A robot vacuum's battery sits behind a cover in its belly, which the owner opens with one screwdriver to change the pack.

Datum: a corner of the cover's recess; x along its long straight edge, y across, in mm.

1. Recess: 115.2 × 48.7 × 2 deep, flush with the belly. A round wall, radius 25.5, centred at (57.6, 68.1), cuts into it.
2. Battery opening: x 2.1 to 113.1, y 1.4 to 41.
3. At x = 0, two slots under the recess's floor run 3.7 outward, 8.6 wide and 2.4 high, at y 20.1 and 33.6. Inward they are cut through the ledge into the battery opening.
4. Boss for a 2.6 mm screw at (107.1, 8.6), 2.2 below the floor.
5. The pack, 37.5 wide with edges rounded to a radius of 9.4, lies midway across the opening, ends 2 below the floor and must not rattle; a 3 mm foam pad goes between.
6. A 5 mm reset button with a 7.2 mm flange shows at (107.6, 26.1).
7. A 68 × 27 warning label must not scrape off.
8. Scraping over sills: 27 N. Yearly: 50,000.

One screwdriver and two slots suggest the fastening: two hooked tabs go in at one end, and a single screw holds the other.

The plate is 2 mm thick to lie flush, and has 0.3 mm of air all round. Two ribs, 6 mm deep, run along its inner face and keep its long edges straight. They stand over the pack's rounded edges, where there is room for them. The foam pad is squeezed from 3 mm to 2 mm and keeps the pack still.

The screw's head sinks into a counterbore and stays below the belly, and a short boss under it meets the chassis boss. The reset hole is 6 mm wide, so that the button moves freely but its flange can't come through. The label lies in a recess 0.3 mm deep.

ABS is moulded here: it is tough, and the tabs and ribs come out of the same shot.

The part in CadQuery (millimetres):

```python
"""Battery cover, its outer face up at z = 72. The brief's datum lies at x = -57.6, y = 47.9."""

import math
import cadquery as cq

BELLY = 72  # height of the body
WALL = 2
DRAFT = 0.7
FLOOR = BELLY - WALL
WARNING_LABEL = (-36, 32, 62, 89)
LABEL_T = 0.3
MODULE_SCREW = (2.6, 8)
CASTER_Y = 116
CASTER_WELL_D = 47.4
HATCH = (-57.3, 57.3, 48.2, 96.3)
HATCH_SCREW, HATCH_SEAT, HATCH_TABS_Y, RESET, RESET_D = (49.5, 56.5), 69.4, (68, 81.5), (50, 74), 5
BAY = (-55.5, 55.5, 49.3, 88.9)
HATCH_RIB_X = (-50, 42)
HATCH_RIB_H = 6


def block(x0, x1, y0, y1, z0, z1, r, grow=0):
    """A plate with rounded corners."""
    return (
        cq.Workplane("XY", origin=((x0 + x1) / 2, (y0 + y1) / 2, z0))
        .rect(x1 - x0 + 2 * grow, y1 - y0 + 2 * grow)
        .extrude(z1 - z0)
        .edges("|Z")
        .fillet(r)
    )


def make_hatch():
    caster_well = (
        cq.Workplane("XY", origin=(0, CASTER_Y, FLOOR - 1))
        .circle((CASTER_WELL_D + 4.2) / 2)
        .extrude(WALL + 2)
    )
    hatch = block(*HATCH, FLOOR, BELLY, 2).cut(caster_well)

    screw_post = (
        cq.Workplane("XY", origin=(*HATCH_SCREW, HATCH_SEAT - 1.6))
        .circle(9.6 / 2)
        .extrude(FLOOR - HATCH_SEAT + 1.6)
    )
    hatch = hatch.union(screw_post)

    tab = [
        (BAY[0] - 0.1, FLOOR + 1),
        (BAY[0] - 0.1, FLOOR - 2),
        (HATCH[0] - 3, FLOOR - 2),
        (HATCH[0] - 3, FLOOR - 0.7),
        (HATCH[0] - 1.5, FLOOR - 0.15),
        (HATCH[0], FLOOR - 0.15),
        (HATCH[0], FLOOR + 1),
    ]
    for y in HATCH_TABS_Y:
        hatch = hatch.union(cq.Workplane("XZ", origin=(0, y + 4, 0)).polyline(tab).close().extrude(8))

    # the ribs are 1.4 thick at their tips
    spread = 2 * HATCH_RIB_H * math.tan(math.radians(DRAFT))
    rib_x = (HATCH_RIB_X[0] + HATCH_RIB_X[1]) / 2
    ribs = (
        cq.Workplane("XY", origin=(0, 0, FLOOR))
        .pushPoints([(rib_x, BAY[2] + 1.1), (rib_x, BAY[3] - 1.1)])
        .rect(HATCH_RIB_X[1] - HATCH_RIB_X[0] + spread, 1.4 + spread)
        .extrude(-HATCH_RIB_H, taper=DRAFT)
    )
    hatch = hatch.union(ribs)

    hatch = (
        hatch.faces(">Z")
        .workplane(origin=(0, 0, BELLY))
        .pushPoints([HATCH_SCREW])
        .cboreHole(MODULE_SCREW[0] + 0.4, 6.8, BELLY - HATCH_SEAT)
        .faces(">Z")
        .workplane(origin=(0, 0, BELLY))
        .pushPoints([RESET])
        .cskHole(RESET_D + 1, RESET_D + 1 + 2 * 0.45, 90)
    )
    return hatch.cut(block(*WARNING_LABEL, BELLY - LABEL_T, BELLY, 3.3, 0.3))


result = make_hatch()
```
